This is the right lower skin of an air taxi's cabin, from x 280 to 2718 mm (x aft from the nose, y right, z up from the ground). At x 900, 1500 and 2200 the body is 540, 610 and 625 wide each side, lowest at z 285, 280 and 315 and widest at z 780, 900 and 1020. It meets other skins at y 0 and z 660. Side frames with their lower rim at z 493, 436 and 495 (x 600, 1180, 2050) lap 25 over it. Those at x 1180 and 2050 are doors, which open, and close on a rubber seal bonded to its rim; the others are fixed. Frames at x 362, 582, 930 and 2020, a 4.76 keel at y 308 and, outside the keel, a leaning hoop near x 1400 back it. Battery packs need an opening from x 945 to 2005, out to y 304. Its cover is held at y 320 on M5 nuts 12 wide, at x 1060, 1475 and 1890. A 25 mm vent leaves at x 820, y 150, and the nose leg's fairing passes at the centre. Air pressure is 1.5 kPa. We need 60 a year.

The skin is a large double-curved panel that carries only air pressure between the frames and the keel, so thin sheet is enough. I use 0.91 mm 5052-H32, which draws well and resists weather. A laser-cut blank is drawn between matched tools and then trimmed.

The seams help the press. The piece ends at the centre plane and at z 660, which from x 400 aft is below the body's widest line, so it leaves the tool without an undercut. Gaps of 0.6 mm separate it from its neighbours. Under the side frames it runs 25 mm past their rim. That gives the fixed ones a bond; the doors only lap over it and stay free, and their seal is bonded to its rim.

The battery opening stops at y 304, so the keel, whose inner face is at y 305.6, backs its edge. The three 5.5 mm screw holes at y 320 keep their nuts 3.6 mm clear of the keel's outer face. The opening's corners have an 8 mm radius. The cut-out for the nose leg follows its fairing with a small gap.

The model, in build123d:

```python
"""Right belly skin."""

import math
from bisect import bisect
from functools import cache
from itertools import count
from build123d import *

SKIN_T = 0.91
BOND, SEAM = 0.1, 0.6  # glue line; gap between two skins
FUSELAGE_ROWS = [
    (0, 0, 615, 615, 615, 2.0), (100, 215, 425, 625, 845, 2.1), (400, 400, 320, 675, 1130, 2.3),
    (900, 540, 285, 780, 1432, 2.5), (1500, 610, 280, 900, 1658, 2.6), (2200, 625, 315, 1020, 1800, 2.7),
    (2950, 570, 432, 1110, 1778, 2.7), (3600, 455, 620, 1195, 1722, 2.6), (4200, 330, 838, 1265, 1670, 2.4),
    (4850, 220, 1058, 1320, 1612, 2.2), (5500, 135, 1245, 1360, 1532, 2.1), (5800, 75, 1325, 1375, 1455, 2.0),
    (5900, 0, 1380, 1380, 1380, 2.0)]
NOSE_X = 280
MAIN_X = 2718
CONE_X = 3790
CAP_Z = 660
LAP = 25
OVAL_OUTER = [(293, 715), (440, 960), (800, 1210), (1450, 1420), (2270, 1512), (3150, 1495), (3640, 1358), (3740, 1200),
              (3640, 1025), (3330, 830), (2850, 650), (2050, 495), (1180, 436), (600, 493), (355, 590)]
OVAL_INNER = [(440, 770), (600, 1015), (1160, 1288), (1700, 1400), (2300, 1450), (3050, 1448), (3445, 1348), (3533, 1206),
              (3410, 1018), (2780, 728), (1900, 558), (1050, 526), (580, 595)]
HATCH_X, HATCH_HALF = (945, 2005), 304  # belly opening for the floor packs
HATCH_SCREWS = [(x, y) for x in (1060, 1475, 1890) for y in (-320, 320)]
TAIL_LAP, TAIL_EASE = 40, 4250  # the tail skins reach that far under the cabin's, and are back in line at that x
VENTS, VENT_D = {"Floor": (820, 150), "Nose": (480, 240), "Rear": (3900, 150)}, 25  # where the packs vent overboard
NOSE_WHEEL = (445, 0, 75)
NOSE_SPAT_ROWS = [(-60, 0, 0, 0, 0, 2.3), (0, 72, -92, -8, 80, 2.3), (48, 82, -112, -8, 98, 2.3), (150, 90, -120, -5, 150, 2.3),
                  (270, 100, -130, 0, 225, 2.3), (340, 116, -146, 0, 290, 2.3), (420, 140, -170, 0, 370, 2.3)]
SCREWS = {3: (3.4, 5.5, 2.5, 5.5, 4), 4: (4.5, 7, 3, 7, 5), 5: (5.5, 8.5, 4, 8, 6), 6: (6.6, 10, 5, 10, 7), 8: (8.4, 13, 6, 13, 9.2),
          10: (10.5, 16, 8, 16, 11.4), 12: (12.5, 18, 10, 18, 14.4), 16: (16.5, 24, 14, 24, 19.6)}
CLEAR = {d: row[0] for d, row in SCREWS.items()}
RIGHT = 1
DOWN = -1
FAR = 7000
SIDE = Plane.XZ
PLAN = Plane.XY


def sind(angle):
    return math.sin(math.radians(angle))


def spread(first, last, count):
    return [first + (last - first) * k / count for k in range(count + 1)]


def root(f, low, high):
    """Where f changes its sign between low and high."""
    rising = f(low) < 0
    for _ in range(30):
        middle = (low + high) / 2
        low, high = (middle, high) if (f(middle) < 0) == rising else (low, middle)
    return (low + high) / 2


def fair(xs, ys):
    """The curve that a batten takes through the given points."""
    h = [b - a for a, b in zip(xs, xs[1:])]
    lean, load, bend = [0], [0], [0] * len(xs)
    for k in range(1, len(h)):
        pivot = 2 * (h[k - 1] + h[k]) - h[k - 1] * lean[-1]
        load.append((6 * ((ys[k + 1] - ys[k]) / h[k] - (ys[k] - ys[k - 1]) / h[k - 1]) - h[k - 1] * load[-1]) / pivot)
        lean.append(h[k] / pivot)
    for k in range(len(h) - 1, 0, -1):
        bend[k] = load[k] - lean[k] * bend[k + 1]

    def value(x):
        k = min(max(bisect(xs, x) - 1, 0), len(h) - 1)
        b = (x - xs[k]) / h[k]
        a = 1 - b
        return a * ys[k] + b * ys[k + 1] + ((a ** 3 - a) * bend[k] + (b ** 3 - b) * bend[k + 1]) * h[k] ** 2 / 6
    return value


def spline(points, closed=False):
    return Edge.make_spline([Vector(p) for p in points], periodic=closed, parameters=list(range(len(points) + closed)))


def slab(outer, inner):
    """The solid between two grids of points."""
    pairs = [(spline(a), spline(b)) for a, b in zip(outer, inner)]
    loops = [Wire([a, Edge.make_line(a @ 1, b @ 1), b, Edge.make_line(b @ 0, a @ 0)]) for a, b in pairs]
    ends = [Face.make_surface_from_curves(*pairs[k]) for k in (0, -1)]
    return Solid(Shell([*Shell.make_loft(loops).faces(), *ends])).fix()


class Surface:
    """point(u, v) gives the surface; at(u, v, out) what lies so far outside it."""

    def normal(self, u, v, step=1e-4):
        a = [q - p for p, q in zip(self.point(u - step, v), self.point(u + step, v))]
        b = [q - p for p, q in zip(self.point(u, v - step), self.point(u, v + step))]
        n = (a[1] * b[2] - a[2] * b[1], a[2] * b[0] - a[0] * b[2], a[0] * b[1] - a[1] * b[0])
        return tuple(c / math.hypot(*n) for c in n)

    def at(self, u, v, out=0):
        return tuple(p + out * n for p, n in zip(self.point(u, v), self.normal(u, v))) if out else self.point(u, v)

    def sheet(self, grid, outer, inner, pull=None, cam_way=None):
        """The wall between two offsets. Its edges are square, or lie along the pull of the press that trims them; a side cam may trim the last."""
        face = grid
        for last in (pull, cam_way or pull) if pull else ():
            face = list(zip(*self.sheared(face, outer - inner, Vector(pull), Vector(last))))
        return slab(*([[self.at(u, v, out) for u, v in row] for row in rows] for rows, out in ((face, outer), (grid, inner))))

    def sheared(self, grid, wall, first, last):
        """The grid with its first and last row slid to where a cut along the pull leaves the wall; a wall that lies along the pull stays square."""
        def way(here, there):
            """The step from one point toward another: in space, and in u and v for each millimetre."""
            step = [(b - a) / 100 for a, b in zip(here, there)]
            run = Vector(self.point(here[0] + step[0], here[1] + step[1])) - Vector(self.point(*here))
            return run, [c / run.length for c in step]

        def slides(row, beside, pull):
            for k, (here, inward) in enumerate(zip(row, beside)):
                across = (way(here, row[k + 1]) if k + 1 < len(row) else way(here, row[k - 1]))[0].cross(pull).normalized()
                slope = way(here, inward)[0].normalized().dot(across)
                yield -wall * across.dot(Vector(self.normal(*here))) * slope ** 3 / (slope ** 4 + 0.001)
        ends, onward = list(zip(slides(grid[0], grid[1], first), slides(grid[-1], grid[-2], last))), [*grid[1:], grid[-2]]
        return [[[p + rate * (b if t == 1 else a * (1 - t) - b * t) for p, rate in zip(here, way(here, there)[1])] for here, there, (a, b) in zip(row, beside, ends)]
                for row, beside, t in zip(grid, onward, spread(0, 1, len(grid) - 1))]


class Hull(Surface):
    """A body along x with round ends. u runs from 0 to pi along it, v round it from the top over +y."""

    def __init__(self, rows, open_end=False):
        self.start, self.length = rows[0][0], (rows[-1][0] - rows[0][0]) * (2 if open_end else 1)
        curves = [fair([self.u(row[0]) for row in rows], column) for column in list(zip(*rows))[1:]]
        self.row = cache(lambda u: [curve(u) for curve in curves])

    def u(self, x):
        return math.acos(min(max(1 - 2 * (x - self.start) / self.length, -1), 1))

    def point(self, u, v):
        half, bottom, middle, top, n = self.row(u)
        s, c = math.sin(v), math.cos(v)
        r = (abs(s) ** n + abs(c) ** n) ** (-1 / n)
        return self.start + self.length * (1 - math.cos(u)) / 2, half * r * s, middle + (top - middle if c > 0 else middle - bottom) * r * c

    def locate(self, point):
        """u and v of the surface beside a point, and how far the point lies outside."""
        u = min(max(self.u(point[0]), 0.02), math.pi - 0.02)
        half, bottom, middle, top, _ = self.row(u)
        v = math.atan2(point[1] / half, (point[2] - middle) / (top - middle if point[2] > middle else middle - bottom))
        return u, v, sum((p - q) * n for p, q, n in zip(point, self.point(u, v), self.normal(u, v)))

    def outside(self, point):
        return self.locate(tuple(point))[2]

    def side(self, x, z, out=0):
        """The point on the +y side at x and z."""
        return Vector(x, root(lambda y: self.outside((x, y, z)) - out, 0, 2000), z)

    def level(self, x, y, up, out=0):
        """The point on top (up = 1) or underneath (up = -1) at x and y."""
        middle = self.row(self.u(x))[2]
        return Vector(x, y, root(lambda z: self.outside((x, y, z)) - out, middle, middle + up * 2000))

    def facing(self, point):
        return Vector(self.normal(*self.locate(tuple(point))[:2]))

    def stations(self, x0, x1, step):
        u0, u1 = max(self.u(x0), 0.02), min(self.u(x1), math.pi - 0.02)
        return spread(u0, u1, max(round((u1 - u0) / step), 6))

    def patch(self, x0, x1, v0, v1):
        """A grid from x0 to x1, and from v0 to v1 in degrees."""
        round_it = spread(math.radians(v0), math.radians(v1), max(round((v1 - v0) / 6), 6))
        return [[(u, v) for v in round_it] for u in self.stations(x0, x1, 0.05)]

    def solid(self, x0, x1, out=0, step=0.06, seam=math.pi):
        rings = [[self.at(u, v, out) for v in spread(seam, seam + 2 * math.pi, 40)[:-1]] for u in self.stations(x0, x1, step)]
        for k in (0, -1):
            rings[k] = [(sum(p[0] for p in rings[k]) / len(rings[k]), y, z) for _, y, z in rings[k]]
        return Solid.make_loft([Wire([spline(ring, closed=True)]) for ring in rings])


class Joggled(Surface):
    """A surface that eases out of line between two places along an axis, so that its skin laps on the next one."""

    def __init__(self, base, axis, start, end, rise):
        self.base, self.normal = base, base.normal
        self.rise = lambda point: rise * sind(90 * min(max((tuple(point)[axis] - start) / (end - start), 0), 1)) ** 2

    def point(self, u, v):
        return self.base.at(u, v, self.rise(self.base.point(u, v)))

    def outside(self, point):
        return self.base.outside(point) - self.rise(point)


def moved(frame, point):
    return (frame * Pos(point)).position


FUSELAGE = Hull(FUSELAGE_ROWS)
NOSE_SPAT = Hull(NOSE_SPAT_ROWS, open_end=True)
TAIL = Joggled(FUSELAGE, 0, TAIL_EASE, CONE_X + TAIL_LAP, -SKIN_T - BOND)
NOSE_SPAT_AT = Pos(NOSE_WHEEL[0], 0, 0) * Rot(0, 90, 0) * Rot(0, 0, 180)


def handed(make):
    """A piece drawn for the right side; any side other than RIGHT gives its mirror image."""
    make = cache(make)
    return cache(lambda side, *sizes: make(*sizes) if side == RIGHT else make(*sizes).mirror(Plane.XZ))


def outline(points, plane=PLAN, radius=0):
    face = Face(Wire.make_polygon([(a, b, 0) for a, b in points]))
    face = face if face.normal_at().Z > 0 else Face(Wire.make_polygon([(a, b, 0) for a, b in points[::-1]]))
    return plane * (face.fillet_2d(radius, face.vertices()) if radius else face)


def window(a0, a1, b0, b1, plane=PLAN, radius=0):
    return outline([(a0, b0), (a1, b0), (a1, b1), (a0, b1)], plane, radius)


def smooth(points, plane=PLAN):
    """A face inside a closed curve through the points."""
    turn = sum(a[0] * b[1] - a[1] * b[0] for a, b in zip(points, points[1:] + points[:1]))
    return plane * Face(Wire([Edge.make_spline([Vector(a, b, 0) for a, b in points[::1 if turn > 0 else -1]], periodic=True)]))


def through(face, mode):
    extrude(face, amount=FAR, both=True, mode=mode)


def bore(at, along, d, depth=20):
    """A drilled hole, centred on a point of a thin wall."""
    add(Solid.make_cylinder(d / 2, depth, Plane(Vector(at) - Vector(along) * depth / 2, z_dir=along)), mode=Mode.SUBTRACT)


@cache
def oval(inner=False, grow=0):
    """The oval on the cabin's side, seen from the side."""
    face = smooth(OVAL_INNER if inner else OVAL_OUTER)
    if grow:
        edge = face.edge()
        turns = [(edge.position_at(t), edge.tangent_at(t)) for t in spread(0, 1, 90)[:-1]]
        face = smooth([(p.X + grow * t.Y, p.Y - grow * t.X) for p, t in turns])
    return SIDE * face


def fuselage_sheet(x0, x1, v0, v1, outer=0, wall=SKIN_T, surface=FUSELAGE):
    return surface.sheet(FUSELAGE.patch(x0 - 40, x1 + 40, v0, v1), outer, outer - wall)


def nose_leg_opening():
    """Where the nose leg's fairing passes the belly."""
    gap = lambda x, v: FUSELAGE.outside(moved(NOSE_SPAT_AT, NOSE_SPAT.at(NOSE_SPAT.u(x), v, 2)))
    spots = [moved(NOSE_SPAT_AT, NOSE_SPAT.at(NOSE_SPAT.u(root(lambda x: gap(x, v), 200, 400)), v, 2)) for v in spread(0, 2 * math.pi, 32)[:-1]]
    return smooth([(p.X, p.Y) for p in spots])


def on_skin(x, y, up=DOWN):
    """Where a screw or a vent meets the skin on top or underneath, and its way out."""
    spot = FUSELAGE.level(x, y, up, TAIL.rise((x, y, 0)) * (x > CONE_X))
    return spot, FUSELAGE.facing(spot)


@handed
def make_belly_skin():
    with BuildPart() as part:
        add(fuselage_sheet(NOSE_X, MAIN_X, 84, 186))
        through(window(NOSE_X + SEAM, MAIN_X - SEAM / 2, 0, CAP_Z - SEAM, SIDE) - oval(grow=-LAP), Mode.INTERSECT)
        through(window(0, FAR, SEAM / 2, FAR) - window(*HATCH_X, -HATCH_HALF, HATCH_HALF, radius=8) - nose_leg_opening(), Mode.INTERSECT)
        for x, y in HATCH_SCREWS[1::2]:
            bore(*on_skin(x, y), CLEAR[5])
        bore(*on_skin(*VENTS["Floor"]), VENT_D)
    return part.part


result = make_belly_skin(RIGHT)
```
